We need the link between a robot's shoulder gear and the arm that it turns; 500 a year.

Datum: the gear's output face, up being toward the arm.
- **Gear, below:** outer ring Ø110 with twelve Ø4.5 through holes on Ø102. Screws can only come from below, through 24 mm of ring. Inside Ø85 the face is a thin diaphragm that flexes and must not be touched.
- **Arm, above:** its face lies 18 mm up, with eight M6 screws on Ø90 that come from above and reach 10.5 mm past this face. The arm's Ø110 bore slides over both this part and the gear's ring, and must be centred by the ring alone.

The joint carries 98 N·m of torque, reversing, and 104 N·m of tilt. Grease must stay inside at both faces.

Screws arrive from both sides, so the flange gives them all their threads. Twelve M4 threads go right through, and eight blind M6 threads are 12 mm deep. The blind ones keep the grease in.

It is turned from 6061 tube, 18 mm high with a Ø42 bore. The outside is Ø109.4, 0.6 mm smaller than the arm's bore, so it can't fight the gear's ring over centring.

The underside touches the gear only outside Ø93.2. Within that it is recessed by 1.15 mm, which leaves the diaphragm free. An O-ring lies at the edge of the same recess. A second one has a groove in the top face.

Tilt loads the worst M6 screw with 4 × 104 / (8 × 0.09) = 578 N, which its preload easily exceeds.

CAD program (CadQuery, mm):

```python
"""Output flange."""

import cadquery as cq

PITCH = {3: 0.5, 4: 0.7, 5: 0.8, 6: 1, 8: 1.25}  # ISO 261 coarse threads
LEAD_IN = 0.5  # chamfer on pilots, seats and shaft ends

GEAR_OUTER, GEAR_OUTER_CIRCLE, GEAR_SCREW = 110, 102, 4  # size 25 hat type
CORD, GROOVE_W, GROOVE_H = 1.5, 2, 1.15  # O-rings and their grooves
SHOULDER_HAT_SEAL = 90
ARM_SEAL = 46
HAT_RELIEF = 2 * CORD + 0.2  # a hat is clamped at its rim only; the recess that lets it flex is this much wider than the bore of its O-ring
OUTPUT_D, OUTPUT_H, OUTPUT_BORE = GEAR_OUTER - 0.6, 18, 42  # the arm is centred by the gear's outer ring
ARM_SCREW_CIRCLE, ARM_SCREW, ARM_SCREW_DEPTH = 90, 6, 12

bottom = cq.Workplane("XY")
top = cq.Workplane("XY", origin=(0, 0, OUTPUT_H))

# turned body with the hat's recess below
flange = (
    bottom.circle(OUTPUT_D / 2)
    .extrude(OUTPUT_H)
    .faces("<Z")
    .chamfer(LEAD_IN)
    .faces(">Z")
    .chamfer(1)
    .copyWorkplane(cq.Workplane("XY"))
    .circle((SHOULDER_HAT_SEAL + HAT_RELIEF) / 2)
    .cutBlind(GROOVE_H)
    .copyWorkplane(top)
    .hole(OUTPUT_BORE)
    .edges(cq.selectors.RadiusNthSelector(0))
    .chamfer(LEAD_IN)
)

# O-ring groove towards the arm
flange = (
    flange.copyWorkplane(top)
    .circle((ARM_SEAL + CORD + GROOVE_W) / 2)
    .circle((ARM_SEAL + CORD - GROOVE_W) / 2)
    .cutBlind(-GROOVE_H)
)

# tapped holes for the gear, blind taps and their core holes for the arm
flange = (
    flange.copyWorkplane(top)
    .polarArray(GEAR_OUTER_CIRCLE / 2, 7.5, 360, 12)
    .hole(GEAR_SCREW)
    .polarArray(ARM_SCREW_CIRCLE / 2, 0, 360, 8)
    .hole(ARM_SCREW, ARM_SCREW_DEPTH)
    .polarArray(ARM_SCREW_CIRCLE / 2, 0, 360, 8)
    .hole(ARM_SCREW - PITCH[ARM_SCREW], ARM_SCREW_DEPTH + 2.5 * PITCH[ARM_SCREW])
)

result = flange
```
